Each leg of a toy spider needs an inner section that hinges at the hip and holds the rest of the leg. Distances r run outward from the hip's upright axis, z from the floor, in mm.
- Hinge: level 4.5 pins at r = 24.5, z = 16.2, entering from both sides; their 13.4 heads sit 9.8 apart.
- Hip piece: 6.0 wide between the cheeks. At rest the leg lies on its sloping face, from (22.7, 23.0) to (29.0, 29.6). After 20° of lift it must stop on the flat top at z = 23.0 behind that face.
- Next leg section: 7.2 wide below, sides leaning in 0.75°. It starts at r = 49.1 and its top is at z = 57.7 from r = 56.5. Further in it is cut to z = 51, with a 3.05 hole, 7.5 deep, at r = 52.6.
- Load: 90 N outward at r = 68, z = 48.
- Indoor use; 800,000 a year, the same for left and right.

A solid leg this thick would sink and cool slowly, so the thigh is an ABS moulding, hollow from below. Two side halves meet in the leg's plane, and one slide from below forms the whole hollow. It is symmetrical, so it fits either side.

The hollow does three jobs. At the hip it is a fork round the 6 mm hip piece, with cheeks about 1.7 mm thick. Its sloping ceiling rests on the hip's face, and its rear part lies flat on the hip's top after 20°. At the knee it becomes a socket 6.85 mm wide at the top, with a 2.9 mm peg for the next section's hole, and is cemented.

The 90 N pull acts 31.8 mm above the pin: 2,860 N mm. The rest face takes this as about 223 N at its tip, which leaves 170 N on the pins. Each cheek bears 85 / (4.6 × 1.7) = 11 MPa, which ABS carries.

CAD program (CadQuery, mm):

```python
"""Thigh."""

import math
import cadquery as cq

DRAFT = 0.75
PIVOT_R, PIVOT_Z = 24.5, 16.2
CAP_PEG = 4.5
THIGH_W, KNEE_W, THIGH_END_R, THIGH_ROUND = 9.8, 10.9, 6.6, 1.5
THIGH_TOP = [(21, 23.5), (39.5, 43)]
THIGH_UNDER = [(47.5, 36.8), (40, 23.7), (33, 14)]
KNEE = [[(39.8, 46.5), (39.8, 49)], [(39.8, 49), (54.2, 62.3)], [(54.2, 62.3), (57, 62.3)], [(57, 62.3), (59.8, 49), (52.5, 37)], [(52.5, 37), (47, 36.4)], [(47, 36.4), (39.8, 46.5)]]
FORK_W, FORK_TOP, FORK_WALL = 6, 24.4, 2.3  # hollow underside of the thigh
KNEE_HOLLOW, KNEE_HOLLOW_W = [(48.3, 54.4), (54.8, 60.4), (55.8, 60.4), (56, 57.9), (63, 57.6)], 6.85  # its cheeks are cemented to the link
LINK_PEGS, LINK_PEG_D = [(52.6, 51), (85.3, 47)], 3  # distance, z of the socket's top
STUB_TOP = 23


def outline(runs):
    """The wire along runs of lines and arcs, in side view."""
    path = cq.Workplane("XZ").moveTo(*runs[0][0])
    for run in runs:
        path = path.lineTo(*run[1]) if len(run) == 2 else path.threePointArc(*run[1:])
    return path.wire().val()


def sideways(points, half):
    """A side view (distance, z), drawn out to both sides."""
    return cq.Workplane("XZ").polyline(points).close().extrude(half, both=True)


def hollow(ceiling, width, top):
    """A drafted pocket from below, under a ceiling (distance, z); it has its width at the height top."""
    lean = math.tan(math.radians(DRAFT))
    (first, high), (last, low) = ceiling[0], ceiling[-1]
    return (
        cq.Workplane("YZ")
        .polyline([
            (-width / 2 - (top + 20) * lean, -20),
            (width / 2 + (top + 20) * lean, -20),
            (width / 2 - 30 * lean, top + 30),
            (30 * lean - width / 2, top + 30),
        ])
        .close()
        .extrude(130)
        .intersect(sideways([(first - (high + 20) * lean, -20), *ceiling, (last + (low + 20) * lean, -20)], 10))
    )


def fork_ceiling(r):
    (r0, z0), (r1, z1) = THIGH_TOP
    return z0 + (z1 - z0) * (r - r0) / (r1 - r0) - FORK_WALL


FORK_SLOPE = fork_ceiling(1) - fork_ceiling(0)
LIFT_ARM = cq.Vector((FORK_TOP - FORK_WALL - fork_ceiling(0)) / FORK_SLOPE - PIVOT_R, FORK_TOP - PIVOT_Z)
LIFT = math.degrees(math.acos((STUB_TOP - PIVOT_Z) / LIFT_ARM.Length) - math.acos(LIFT_ARM.y / LIFT_ARM.Length))  # the thigh's back meets the stub


def thigh_hollow():
    edge = PIVOT_R + LIFT_ARM.x
    land = edge + FORK_WALL / (FORK_SLOPE + math.tan(math.radians(LIFT)))  # it lies flat on the stub at full lift
    fork = [(16, FORK_TOP), (edge, FORK_TOP), (land, fork_ceiling(land)), (41.8, fork_ceiling(41.8)), (42, 48.5), (49, 55)]
    r, top = LINK_PEGS[0]
    tip, root = top - 7, 62
    tip_r = (LINK_PEG_D - 0.1) / 2
    root_r = tip_r + (root - tip) * math.tan(math.radians(0.5))
    peg = cq.Workplane(obj=cq.Solid.makeCone(tip_r, root_r, root - tip, cq.Vector(r, 0, tip)))
    return hollow(fork, FORK_W - 0.3, 44).union(hollow(KNEE_HOLLOW, KNEE_HOLLOW_W, 58)).cut(peg)


def rounded(runs, width):
    """A body that narrows by 1.5 degrees to both sides, with rounded rims."""
    middle = outline(runs)
    side = middle.offset2D(-width / 2 * math.tan(math.radians(1.5)), "intersection")[0]
    side = side.translate(cq.Vector(0, -width / 2, 0))
    half = cq.Workplane(obj=cq.Solid.makeLoft([middle, side])).faces("<Y").edges().fillet(THIGH_ROUND)
    return half.mirror("XZ", union=True)


heel = (PIVOT_R - THIGH_END_R * math.cos(math.radians(35)), PIVOT_Z + THIGH_END_R * math.sin(math.radians(35)))
sole = (PIVOT_R + 2, PIVOT_Z - THIGH_END_R + 0.2)
shank = [[heel, THIGH_TOP[0]], THIGH_TOP, [THIGH_TOP[1], (41, 47.5)], [(41, 47.5), (50.5, 42.5)], [(50.5, 42.5), THIGH_UNDER[0]], THIGH_UNDER[:2],
         THIGH_UNDER[1:], [THIGH_UNDER[2], (30, 11.7), sole], [sole, (PIVOT_R - 4.4, PIVOT_Z - 4.5), heel]]
pivot = cq.Workplane("XZ").center(PIVOT_R, PIVOT_Z).circle((CAP_PEG + 0.1) / 2).extrude(THIGH_W, both=True)
thigh = rounded(shank, THIGH_W).union(rounded(KNEE, KNEE_W)).cut(thigh_hollow()).cut(pivot)

result = thigh
```
